In the flat gear case on a robot's wrist, this gear is driven by a 56-tooth wheel of module 2 on a parallel axis 102 mm away. It sits on a 17 mm shaft with a 5 × 5 × 14 mm key, between a bearing's inner ring and a circlip 22 mm further out; distances count from that ring. The wheel's teeth lie from 8 to 22 mm. Screw heads on a 76 mm circle stand up to 5 mm, and the gear hides them, so it must come off for service even after years in place. The room is 100 mm across. Peak torque is 40 N m at 2,900 rpm, reversing, in grease. 1,000 a year are needed.

Centre distance and module leave 102 − 56 = 46 teeth. The tips come to 96 mm across, just inside the 100 mm room. Peak tooth force is 40 / 0.046 = 870 N, which a 15 mm face in case-hardened 16MnCr5 carries easily; it also covers the wheel's 14 mm.

The teeth stand at the outer end of a 25 mm hub, so their disc starts 7 mm out and clears the screw heads by 2 mm. The hub is 22 mm long and fills the space from bearing to circlip.

A reversing load would hammer a loose key. The 17.01 mm bore slides on cold and is bonded: at 20 MPa, the 1,025 mm² that the keyway and chamfers leave hold about 175 N m. A bonded gear won't slide off again, so two M6 threads take a puller. Its screws must be class 12.9: a good bond reaches 30 MPa and resists with some 30 kN when cold, where two 8.8 screws bear 23 kN and two 12.9 screws 39 kN. The blank is turned, broached and hobbed, and the bore is ground after hardening.

CAD program (CadQuery, mm):

```python
"""Side pinion."""

import math
import cadquery as cq

THINNING = 0.02
PRESSURE = math.radians(20)

module, teeth = 2, 46
bore = 17 + 0.01  # H6: gears slide on cold, over a key and up to a circlip, and retaining compound fills the play
hub, length, face = 25, 22, 15
key_width, key_reach = 5, 17 / 2 + 5 - 3 + 0.2  # keyway: width, reach from the axis
start, end = length - face, length  # the teeth run from start to end


def polar(r, angle):
    return r * math.cos(math.radians(angle)), r * math.sin(math.radians(angle))


def half_tooth(module, teeth, r):
    """Half the angle, in radians, that an involute tooth spans at radius r."""
    involute = lambda a: math.tan(a) - a
    base = module * teeth / 2 * math.cos(PRESSURE)
    return (math.pi / 2 - THINNING) / teeth + involute(PRESSURE) - involute(math.acos(min(1, base / r)))


# A gear whose teeth stand at the far end of its hub
blank_tip = module * (teeth + 2) / 2
blank = (
    cq.Workplane("XZ")
    .polyline([
        (bore / 2 + 0.5, 0),
        (hub / 2 - 0.5, 0),
        (hub / 2, 0.5),
        (hub / 2, start),
        (blank_tip, start),
        (blank_tip, end),
        (bore / 2 + 0.3, end),
        (bore / 2, end - 0.3),
        (bore / 2, 0.5),
    ])
    .close()
    .revolve(360, (0, 0, 0), (0, 1, 0))
)

# Tooth gaps
pitch = module * teeth / 2
root, tip = pitch - 1.25 * module, pitch + 1.1 * module
radii = [root + (tip - root) * k / 4 for k in range(5)]
flanks = [
    [polar(r, 180 / teeth + way * (180 / teeth - math.degrees(half_tooth(module, teeth, r)))) for r in radii]
    for way in (-1, 1)
]
gap = (
    cq.Workplane("XY", origin=(0, 0, start))
    .moveTo(*flanks[0][0])
    .spline(flanks[0][1:], includeCurrent=True)
    .lineTo(*flanks[1][-1])
    .spline(flanks[1][-2::-1], includeCurrent=True)
    .close()
    .extrude(end - start)
    .val()
)
gaps = cq.Workplane("XY").polarArray(0, 0, 360, teeth).eachpoint(lambda loc: gap.moved(loc))
gear = blank.cut(gaps)

# Keyway
gear = (
    gear.copyWorkplane(cq.Workplane("XY"))
    .center(key_reach / 2, 0)
    .rect(key_reach, key_width)
    .cutThruAll()
)

# Puller holes, M6: these gears cover the cartridges' screws
result = (
    gear.copyWorkplane(cq.Workplane("XY", origin=(0, 0, end)))
    .pushPoints([(0, 52 / 2), (0, -52 / 2)])
    .hole(6)
)
```
